- Two of these, face to face, make the piston of a 16 mm double-acting cylinder at 10 bar. 6,000 a year.
- Rod: a 5.06 mm stud through the middle. A shoulder and an M5 nut clamp the pair.
- Each half carries a U-cup seal, 11 x 16 x 2.4 mm.
- Between the halves: a magnet ring 13 x 9 x 2.5 mm, brittle, which must feel neither clamping nor side load; and an O-ring 5 x 1 mm that stops leakage along the stud.
- A plastic guide ring, bore 13.5 and length 3.7 mm, surrounds the magnet and needs support from both halves.
- End stop: an elastic pad, 10 to 14.2 mm in diameter, meets the outer face with up to 1.1 kN.
- The metal must not touch the bore.

Splitting the piston in the middle lets the magnet and guide ring go in between the halves, and making both halves equal means one part and one program. Each is turned from 6061-T6, with lands, seal groove and bore cut in one chucking so that they run true.

The body is 15.6 across, 0.2 clear of the bore all round. The seal groove is 2.65 wide on an 11 root. Its outer land is 1.3 thick because it takes the stop's blow: about 25 N per mm of root, 0.8 out, bends it to some 70 MPa. The inner land needs only 0.8.

Next comes a step, 13.46 across and 0.6 long, for the guide ring. It is larger than the magnet, so side load passes the magnet by.

The hub is 8.8 across and 1.35 long. Two hubs make 2.7 against a 2.5 magnet, so they meet metal to metal and leave the magnet loose. A 1 mm chamfer in each hub's bore forms the vee that squeezes the O-ring.

The part in build123d (millimetres):

```python
"""Piston half. z = 0 is the face that meets the cushion; two halves stand hub to hub."""

from build123d import *

BREAK = 0.2  # broken edges
LEAD = 0.3  # lead-ins, on the radius
FIT = 0.04  # comes off a shaft that slides in a reamed or bored hole
FLOAT = 0.2  # round a moulded piece, or where several tolerances add up
PISTON_D, PISTON_BORE = 15.6, 5.1  # the bore passes over the M5 thread
LAND, INNER_LAND = 1.3, 0.8  # the flanks of the seal's groove; the outer one takes the cushion's blow
RING_BORE, RING_SEAT = 13.5, 0.6  # the guide ring bridges the magnet, on a step of each half
CUP_BORE = 11
CUP_GROOVE = 2.65
MAGNET_BORE = 9
MAGNET_T = 2.5
JOINT_CHAMFER = 1
HUB_D, HUB_L = MAGNET_BORE - FLOAT, (MAGNET_T + FLOAT) / 2
LANDS_L = LAND + CUP_GROOVE + INNER_LAND
HALF_L = LANDS_L + RING_SEAT + HUB_L
LOW = (Align.CENTER, Align.CENTER, Align.MIN)


def turned(*corners):
    """A solid about z, from the (diameter, z) corners of its half section."""
    with BuildPart() as solid:
        with BuildSketch(Plane.XZ):
            with BuildLine():
                Polyline(*[(d / 2, z) for d, z in corners], close=True)
            make_face()
        revolve(axis=Axis.Z)
    return solid.part


def countersink(d, width):
    """The 45 degree chamfer at the mouth of a hole."""
    return turned((0, 0), (d + 2 * width, 0), (d, -width), (0, -width))


def groove(root, start, width):
    """An outside groove about z."""
    return turned((root, start), (2 * root, start), (2 * root, start + width), (root, start + width))


with BuildPart() as half:
    Cylinder(PISTON_D / 2, LANDS_L, align=LOW)
    chamfer(half.edges().sort_by(Axis.Z)[0], LEAD)
    for d, length in ((RING_BORE - FIT, LANDS_L + RING_SEAT), (HUB_D, HALF_L)):
        Cylinder(d / 2, length, align=LOW)
        chamfer(half.edges().sort_by(Axis.Z)[-1], BREAK)
    add(groove(CUP_BORE, LAND, CUP_GROOVE), mode=Mode.SUBTRACT)
    with Locations((0, 0, HALF_L)):
        CounterSinkHole(PISTON_BORE / 2, PISTON_BORE / 2 + JOINT_CHAMFER, HALF_L, 90)
    with Locations(Rot(X=180)):
        add(countersink(PISTON_BORE, BREAK), mode=Mode.SUBTRACT)

result = half.part
```
